Front half of the housing for a toy drone's silver camera. The camera tilts by hand and must stay where it is put. Datum: centre of the joint with the rear half; x right as seen from in front of the camera, y up, z forward.

- Rear half: 40 mm square, corners of 4 mm radius. Screws of 1.7 x 5 mm come through it at (-12.5, 16.6), (5.5, 16.6) and (14.5, -14.5), and reach z = 3.2.
- Tilt axle: 2.6 mm, along x at y = 21.8, z = 0, free at x -14 to -11 and 3 to 6. The rear half has matching half bearings. The bracket that carries the axle has its underside 2.4 mm above the axle's centre, and between the two free lengths a toe that stops the camera level on this half's top.
- Lens ring: a plug of 30.3 mm, 1.6 mm deep, centred on the face at z = 17, with a 2 mm key at the bottom. Its flange is 34 mm across. It is glued in.
- A 31 mm round drum passes through the left side, centred on the joint, and is trapped there.
- About 14 g in all; hard landings. 100,000 a year.

ABS takes silver paint well and holds the shape of a flat face, so this half is moulded in it with 0.95 mm walls. The inside corners are rounded by half the wall, which lowers the stress there in a hard landing and eases the melt round the corner.

The tilt needs friction but no extra parts. Two buttressed half eyes reach up to the axle, and each is 0.15 mm too shallow. When the screws pull the housing shut, the eyes squeeze the axle between the halves. The two upper screws stand close under the eyes, so the force goes straight there. The eyes are masked during painting, because paint would wear off and change the grip.

The face has a 30.4 mm hole with a keyway at the bottom, so the lens ring goes in only upright. Screw bosses run from the joint to the face, with short spigots that centre the rear half. Half of a 31.2 mm round notch in the left side takes the drum, and a rib stiffens the face beside it.

CAD program (build123d, mm):

```python
"""Camera front."""

import math
from build123d import *

WALL = 0.95
DRAFT = 0.6
COVE = WALL / 2  # in the inside corners of the camera's walls
UP = 1
PILOT_MOUTH_D = 1.45
BOSS_D = 3.5
CAMERA_AT = (4, -1.5, 35)
CAMERA_W, CAMERA_R, CAMERA_FRONT = 40, 4, 17
CAMERA_SCREWS = [(-12.5, 16.6), (5.5, 16.6), (14.5, -14.5)]
TILT_Y = 21.8
AXLE_D = 2.6
EYE_R = 2.3
EYE_X = (7.15, 9.85)
TILT_SQUEEZE = 0.15  # the front's half eyes are this much too shallow, so the housing's screws clamp them on the axle
DRUM_D = 31
BEZEL_SEAT_D = 30.4
KEY_W, KEY_PLAY = 2, 0.05  # the lens ring's key, and its play on each side
STANDING = (Align.CENTER, Align.CENTER, Align.MIN)
CUT = Mode.SUBTRACT


def slope(degrees):
    return math.tan(math.radians(degrees))


def about(middle, width):
    return middle - width / 2, middle + width / 2


def rectangle(x, y, radius=0):
    with BuildSketch() as outline, Locations((sum(x) / 2, sum(y) / 2)):
        size = abs(x[1] - x[0]), abs(y[1] - y[0])
        RectangleRounded(*size, radius) if radius else Rectangle(*size)
    return outline.sketch


def polygon(*points):
    with BuildSketch() as outline:
        with BuildLine():
            Polyline(*points, close=True)
        make_face()
    return outline.sketch


def prism(outline, start, end, draft=0, mode=Mode.ADD, plane=Plane.XY):
    """An extrusion that has its outline at start, and narrows toward end by its draft."""
    extrude(plane.offset(start) * outline, amount=abs(end - start), dir=plane.z_dir * math.copysign(1, end - start), taper=draft, mode=mode)


def block(x, y, z, draft=0, mode=Mode.ADD):
    prism(rectangle(x, y), *z, draft, mode)


def pillar(d, start, end, draft=0, mode=Mode.ADD, at=((0, 0),)):
    """Round posts or cored holes along z, d across at start, that widen toward end by their draft."""
    height = abs(end - start)
    radii = (d / 2, d / 2 + height * slope(draft))[:: 1 if end > start else -1]
    with Locations(*[(x, y, min(start, end)) for x, y in at]):
        Cone(*radii, height, align=STANDING, mode=mode) if draft else Cylinder(d / 2, height, align=STANDING, mode=mode)


def camera_outline(inset):
    return rectangle(about(0, CAMERA_W - 2 * inset), about(0, CAMERA_W - 2 * inset), CAMERA_R - inset)


def camera_seam(way):
    """What both halves have at their seam: buttressed half eyes for the tilt axle, and a notch for the drum."""
    wall, touch, curve = CAMERA_W / 2 - WALL / 2, EYE_R / math.sqrt(2), 0 if way == UP else 0.5
    with BuildSketch(mode=Mode.PRIVATE) as eye:
        with Locations((TILT_Y, 0)):
            Circle(EYE_R)
        add(polygon((wall, 0), (wall - curve, way * 5.5), (TILT_Y + touch, way * touch), (TILT_Y, 0)))
        add(rectangle((0, 30), (0, 6 * way)), mode=Mode.INTERSECT)
        with Locations((TILT_Y, -TILT_SQUEEZE if way == UP else 0)):
            Circle(AXLE_D / 2, mode=CUT)
    for side in (1, -1):
        prism(eye.sketch, *(side * x - CAMERA_AT[0] for x in EYE_X), plane=Plane.YZ)
    with Locations((-CAMERA_W / 2, 0, 0)):
        Cylinder(DRUM_D / 2 + 0.1, 2.6, rotation=(0, 90, 0), mode=CUT)


with BuildPart() as room:
    prism(camera_outline(WALL), 0, CAMERA_FRONT - WALL, DRAFT)
    fillet(room.edges().group_by(Axis.Z)[-1], COVE)
with BuildPart() as front:
    prism(camera_outline(0), 0, CAMERA_FRONT, DRAFT)
    fillet(front.edges().group_by(Axis.Z)[-1], 0.8)
    add(room.part, mode=CUT)
    pillar(BEZEL_SEAT_D, 1, CAMERA_FRONT + 1, mode=CUT)
    block(about(0, KEY_W + 2 * KEY_PLAY), (0, -BEZEL_SEAT_D / 2 - WALL), (1, CAMERA_FRONT + 1), mode=CUT)
    pillar(BOSS_D - 0.2, 0, CAMERA_FRONT - WALL / 2, 0.5, at=CAMERA_SCREWS)
    for x, y in CAMERA_SCREWS[:2]:
        block(about(x, WALL), (y, CAMERA_W / 2 - WALL + 0.1), (0, CAMERA_FRONT - WALL / 2), -0.5)
    block(about(3.3 - CAMERA_W / 2, WALL), about(0, CAMERA_W - 1.5), (13, CAMERA_FRONT - WALL / 2), -DRAFT)  # stiffens the face over the drum
    pillar(2.9, 0, -0.6, at=CAMERA_SCREWS)
    pillar(PILOT_MOUTH_D, -0.6, CAMERA_FRONT - 2, -0.5, CUT, CAMERA_SCREWS)
    camera_seam(UP)

result = front.part
```
